- Clamps the PTFE sealing cup on a pump piston, and fills the dead space above it. Air left there expands again and spoils the vacuum.
- Datum: the piston's flat crown face, 62 mm across, with an M6 thread in its middle.
- Cup: floor 1 mm thick, with a 40 mm hole. PTFE creeps under steady load.
- Cylinder: 66 mm bore. At the top of the stroke the valve plate is 7 mm above the crown face.
- The piston rocks about 4° each way in mid-stroke, guided by the cup's lip 5.6 mm below the crown face.
- Load: at worst, room air under the whole piston, 0.093 MPa x 3,421 mm² = 318 N upward; 1,450 rpm.
- Needed: 3,000 a year, one for each of two pistons.

The disc is 6 mm high, which leaves 1 mm under the valve plate at the top of the stroke. Each millimetre less would add 3.2 cm³ of dead space. A countersunk M6 screw keeps its head inside that height.

A 39.8 mm spigot centres the cup and lands on the crown, metal to metal. It is 0.9 mm high, so it pinches the 1 mm floor by 10%. The screw's force passes through aluminium and doesn't fade as the PTFE creeps.

The outside is 64 mm, 1 mm clear of the bore all round. Its upper edge stands about 11 mm above the lip, so rocking moves it 11 x sin 4° = 0.8 mm sideways. The edge is chamfered by 0.5 mm.

Rocking also lifts one side of the rim. About 23° of crank before and after the top, the piston is 0.4 mm down but tilted by 1.6°, which raises the rim by 31.5 x sin 1.6° = 0.9 mm. The least gap under the valve plate is therefore 0.5 mm. The disc still clears, but it can't be made higher by the full 1 mm.

The part is round throughout, so it is turned from 6061 bar. Aluminium keeps the moving mass low, and 318 N is little for a disc this thick on an M6 screw.

CAD program (OpenSCAD, mm):

```openscad
// Retainer.

$fn = 180;

BORE = 66;
CUP_HOLE = 40;
RETAINER_D = BORE - 2;
RETAINER_T = 6;
SINK_D = 13.5;
CUP_SET = 0.9;
// (diameter, z)
RETAINER = [
    [CUP_HOLE - 0.2, 0],
    [CUP_HOLE - 0.2, CUP_SET],
    [RETAINER_D, CUP_SET],
    [RETAINER_D, RETAINER_T - 0.5],
    [RETAINER_D - 1, RETAINER_T]
];
SCREW_R = 3.3;
eps = 0.01;

// A closed outline of (diameter, z), revolved about z.
module turned(points) {
    rotate_extrude()
        polygon([for (p = points) [p[0] / 2, p[1]]]);
}

module spindle(points) {
    turned(concat([[0, points[0][1]]], points, [[0, points[len(points) - 1][1]]]));
}

// A through hole with a 90 degree countersink, its mouth at z = RETAINER_T.
module countersunk_hole(r, sink_r) {
    sink_h = sink_r - r;
    translate([0, 0, -eps])
        cylinder(r = r, h = RETAINER_T + 2 * eps);
    translate([0, 0, RETAINER_T - sink_h])
        cylinder(r1 = r, r2 = sink_r + eps, h = sink_h + eps);
}

difference() {
    spindle(RETAINER);
    countersunk_hole(SCREW_R, SINK_D / 2);  // ISO 10642 M6
}
```
